- Closes a robot servo's gear room, carries the upper ends of its shafts and bolts the servo to the robot.
- Datum: joint face z 0, centre of the 40 x 20 mm footprint.
- Robot bracket: face at z 6.9, four M4 screws on 49.6 x 10.
- Bearing 6 x 12 x 3: x -10, lower face z 11. Its 5.99 mm shaft passes a 6 x 1 O-ring; horn underside z 16.4.
- Bushes, 3.5 mm shank, 1.9 long: x 1 and 10, seat face z 11; the pins end at z 13.15.
- Gears: 17.6 mm at x -10 up to z 7.5; 14.5 mm at x 1, z 7.8 to 10.6; 14.4 mm at x 10 up to z 1.8.
- Mating spigot: slot of radius 8.97 between x ±10, 1.4 high.
- M2 case screws at (±17.7, ±7.7), tips at z 6.4.
- Stall: 2.74 N m into the bracket, 226 N at the bearing, 260 N at x 1.
- 12.7 W of heat, mostly to the bracket; indoor dust, 70 °C; 1,500 yearly.

The bearing and both bushes fix the gear centres, so their seats are bored from below in one clamping with the gear room. The piece is 6061-T6, milled and anodised, because the ears also lead heat into the robot.

- The gear room has radius 9, which leaves 1 mm of wall and 0.2 mm round the largest wheel. Above z 8.1 it narrows to radius 8.3.
- The O-ring gland is 7.79 mm across. On the 5.99 shaft that leaves 0.9 mm for a 1 mm cord, a squeeze of a tenth, which is light enough for a turning shaft.
- The ears are 2.4 mm thick. Their 4.5 mm holes open to the tips through 3 mm slots.
- Two pockets beside the bushes save mass and leave a 1.5 mm roof.
- The corner threads are 7.2 mm deep, so the screws do not bottom.
- The end away from the shaft slopes at 45° and has seven flutes.

The part in CadQuery (millimetres):

```python
"""Top cover."""

import cadquery as cq

CASE_L, CASE_W, CORNER_R = 40, 20, 0.7
UPPER_SEAM_Z = 30
SHOULDER_Z = 44.5
TOP_Z = 45.8
OUTPUT_X = -10
CROWN_R, BRIGHT_EDGE = 9.2, 0.5  # the raised top, and the chamfer on it and on the shoulder
SLOPE_FOOT_Z, SLOPE_ANGLE = 41, 45
FLUTE_W, FLUTE_DEPTH, FLUTE_MARGIN, FLUTE_R = 1.2, 0.45, 0.7, 0.4  # the cutter rounds the lower corners
FLUTE_EDGE_Y, FLUTE_PITCH, FLUTES_AT_PITCH = 7.8, 2.5, 6
FLUTE_YS = [-FLUTE_EDGE_Y + k * FLUTE_PITCH for k in range(FLUTES_AT_PITCH)] + [FLUTE_EDGE_Y]
SCREW_X = 17.7
SCREW_Y = 7.7
SCREWS = [(sx * SCREW_X, sy * SCREW_Y) for sx in (-1, 1) for sy in (-1, 1)]
EAR_SPAN, EAR_Z, EAR_T, EAR_R, EAR_EDGE = 55.6, 36.9, 2.4, 2, 0.1
EAR_HOLE_D, EAR_PITCH_X, EAR_PITCH_Y, EAR_SLOT_W = 4.5, 49.6, 10, 3
M2 = 2
PITCH = {M2: 0.4}
LEAD_IN, SMALL_LEAD_IN = 0.3, 0.2


class Gear:
    def __init__(self, module, teeth):
        self.module = module
        self.teeth = teeth

    @property
    def pitch_d(self):
        return self.module * self.teeth


SECOND_PINION, THIRD_WHEEL = Gear(0.4, 10), Gear(0.4, 35)
THIRD_PINION, OUTPUT_WHEEL = Gear(0.5, 10), Gear(0.5, 34)
CENTRE_X = OUTPUT_X + (THIRD_PINION.pitch_d + OUTPUT_WHEEL.pitch_d) / 2
SECOND_X = CENTRE_X + (SECOND_PINION.pitch_d + THIRD_WHEEL.pitch_d) / 2
SEAT_D, SEAT_PILOT_D, SEAT_DEPTH, SEAT_REAMED = 3.5, 3.3, 2.5, 2
VAULT_Z, CEILING_Z = 38.1, 41  # top cover
WALL = 1
GEAR_ROOM_R = CASE_W / 2 - WALL
VAULT_R = 8.3
POCKET_X, POCKET_Y, POCKET_L, POCKET_W, POCKET_TOP_Z = 4.5, 5.5, 16, 5, 44.3  # lighten the top cover beside the pins
CASE_THREAD_L = 7.2
BEARING_W = 3
SHOULDER_BORE_D = 10.4
BEARING_SEAT_D = 11.99
GLAND_D = 7.79
GLAND_W = 1.15
RING_RELIEF = 0.15
SHAFT_HOLE_D = 6.3
GLAND_Z = CEILING_Z + BEARING_W + RING_RELIEF


def level(z, x=0):
    return cq.Workplane("XY", origin=(x, 0, z - UPPER_SEAM_Z))


def stadium(r, z, x0=OUTPUT_X, x1=SECOND_X):
    """A slot of radius r between two axes."""
    return level(z, (x0 + x1) / 2).slot2D(x1 - x0 + 2 * r, 2 * r)


def ear_outline():
    return (
        cq.Sketch()
        .rect(EAR_SPAN, CASE_W)
        .vertices()
        .fillet(EAR_R)
        .reset()
        .rarray(EAR_PITCH_X, EAR_PITCH_Y, 2, 2)
        .circle(EAR_HOLE_D / 2, mode="s")
        .reset()
        .rarray(EAR_SPAN, EAR_PITCH_Y, 2, 2)
        .rect(EAR_SPAN - EAR_PITCH_X, EAR_SLOT_W, mode="s")
        .reset()
        .clean()
    )


def lead_in(d, size, x, z):
    """The cone that a countersink takes from a mouth at height z, for a hole that runs up."""
    return cq.Solid.makeCone(d / 2 + size, d / 2, size, pnt=cq.Vector(x, 0, z - UPPER_SEAM_Z))


def ear_plate():
    return level(EAR_Z).placeSketch(ear_outline()).extrude(EAR_T).faces("|Z").edges().chamfer(EAR_EDGE)


def output_bores():
    """The top cover's stepped bore: (diameter, depth from the ceiling)."""
    relief = BEARING_W + RING_RELIEF
    return [(BEARING_SEAT_D, BEARING_W), (SHOULDER_BORE_D, relief), (GLAND_D, relief + GLAND_W), (SHAFT_HOLE_D, TOP_Z - CEILING_Z)]


slope = cq.Plane.XY(origin=(CASE_L / 2, 0, SLOPE_FOOT_Z - UPPER_SEAM_Z)).rotated((0, SLOPE_ANGLE, 0))

crown = stadium(CROWN_R, SHOULDER_Z, OUTPUT_X, CASE_L / 2).extrude(TOP_Z - SHOULDER_Z).faces(">Z").edges().chamfer(BRIGHT_EDGE)
cover = (
    cq.Workplane("XY")
    .box(CASE_L, CASE_W, SHOULDER_Z - UPPER_SEAM_Z, centered=(True, True, False))
    .edges("|Z")
    .fillet(CORNER_R)
    .faces(">Z")
    .edges()
    .chamfer(BRIGHT_EDGE)
    .union(crown)
)

# Fluted slope over the motor end
cover = cover.cut(cq.Workplane(slope).rect(2 * CASE_L, 2 * CASE_W).extrude(CASE_W))
flutes = (
    cq.Workplane(slope)
    .pushPoints([(-FLUTE_MARGIN - CASE_W / 4, y) for y in FLUTE_YS])
    .rect(CASE_W / 2, FLUTE_W)
    .extrude(-FLUTE_DEPTH)
    .edges(cq.selectors.ParallelDirSelector(slope.zDir))
    .fillet(FLUTE_R)
)
cover = cover.cut(flutes).union(ear_plate())

# Gear room, whose mouth takes the middle case's spigot
cover = cover.cut(stadium(GEAR_ROOM_R, UPPER_SEAM_Z).extrude(VAULT_Z - UPPER_SEAM_Z))
mouth = cover.faces("<Z").val().innerWires()[0]
cover = cover.newObject(mouth.Edges()).chamfer(SMALL_LEAD_IN)
cover = cover.cut(stadium(VAULT_R, VAULT_Z).extrude(CEILING_Z - VAULT_Z))
ceiling_pockets = (
    level(CEILING_Z)
    .pushPoints([(POCKET_X, -POCKET_Y), (POCKET_X, POCKET_Y)])
    .slot2D(POCKET_L, POCKET_W)
    .extrude(POCKET_TOP_Z - CEILING_Z)
)
cover = cover.cut(ceiling_pockets)

# Bearing seat, relief over the inner ring, O-ring gland and shaft hole
for d, depth in output_bores():
    cover = cover.cut(level(CEILING_Z, OUTPUT_X).circle(d / 2).extrude(depth))
cover = cover.cut(lead_in(BEARING_SEAT_D, LEAD_IN, OUTPUT_X, CEILING_Z))
cover = cover.cut(lead_in(GLAND_D, SMALL_LEAD_IN, OUTPUT_X, GLAND_Z))

# Seats of the pin inserts
for x in (CENTRE_X, SECOND_X):
    cover = (
        cover.cut(level(CEILING_Z, x).circle(SEAT_PILOT_D / 2).extrude(SEAT_DEPTH))
        .cut(level(CEILING_Z, x).circle(SEAT_D / 2).extrude(SEAT_REAMED))
        .cut(lead_in(SEAT_D, SMALL_LEAD_IN, x, CEILING_Z))
    )

for d, depth in [(M2, CASE_THREAD_L), (M2 - PITCH[M2], CASE_THREAD_L + 3 * PITCH[M2])]:
    cover = cover.cut(cq.Workplane("XY").pushPoints(SCREWS).circle(d / 2).extrude(depth))

result = cover
```
